- Job: joins two uprights and carries the catch that holds a parked load.
- Datum: the point midway between the uprights' axes, which are parallel and 156.8 mm to each side. The uprights are steel, 60.3 mm across, and the part meets them square. They end 23 mm above the datum, under welded steel caps 7.94 mm thick and of the same diameter.
- Two steel lugs, 6.35 mm thick, stand on the rear face with their inner faces 23.8 mm from the middle. The catch's pivot in them is 102.5 mm behind the datum.
- A small stiffening plate joins the top face to one lug.
- Load: 3 kN at that pivot, down and to the rear, 19.5° from plumb.
- A steel plate on the swinging lever can touch the lower front edge at the top of its travel.
- Gym air and sweat.
- 120 a year.

The load hangs behind the bar, so it twists it: 3,000 × 0.94 × 102.5 = 290 N m, half to each upright. A closed square tube of 50.8 x 3 mm carries 145 N m at 11 MPa of shear. An open channel of the same size and thickness would see over 300 MPa and yield, even in S355. Bending is mild, about 150 N m or 18 MPa.

The flat rear face gives the lugs a straight weld. At 50.8 mm the tube is narrower than the uprights, so its saddles seat fully on them and, for the top 2.4 mm, on their caps, to which the tube is welded too. I use S355 for the reserve, since a failure here would drop the parked load.

The tube is sawn, then coped at both ends at a radius of 30.2 mm. A 4 mm vent in the underside, 80 mm off centre, clears the lugs.

The model, in CadQuery:

```python
"""Crossbar."""

import cadquery as cq

CORNER = 5  # corner radius of the tubes
POST_D = 101.6
UPRIGHT_D = 60.325
VENT_D, VENT_AT = 4, 80  # lets the air out of the larger closed tubes during welding
MIDDLE_Y = 555
REAR_Y = 1645
POST_X = 283
INNER_LEG_X = 134
RAIL_WAY = cq.Vector(POST_X - INNER_LEG_X, REAR_Y - MIDDLE_Y)
UPRIGHT_Y = 722
UPRIGHT_X = INNER_LEG_X + (UPRIGHT_Y - MIDDLE_Y) * RAIL_WAY.x / RAIL_WAY.y
CROSSBAR_W = 50.8
CROSSBAR_EAR = 16
CROSSBAR_WALL = 3


def box_tube(w, h, length, wall, corner=CORNER):
    outside = cq.Workplane("XY").box(length, w, h).edges("|X").fillet(corner)
    inside = (
        cq.Workplane("XY")
        .box(length, w - 2 * wall, h - 2 * wall)
        .edges("|X")
        .fillet(corner - wall)
    )
    return outside.cut(inside)


# the saddles in which the uprights lie
copes = (
    cq.Workplane("XY")
    .pushPoints([(-UPRIGHT_X, 0), (UPRIGHT_X, 0)])
    .circle(UPRIGHT_D / 2)
    .extrude(POST_D, both=True)
)
vent = cq.Workplane("XY").center(VENT_AT, 0).circle(VENT_D / 2).extrude(-POST_D)

result = (
    box_tube(CROSSBAR_W, CROSSBAR_W, 2 * (UPRIGHT_X - CROSSBAR_EAR), CROSSBAR_WALL)
    .cut(copes)
    .cut(vent)
)
```
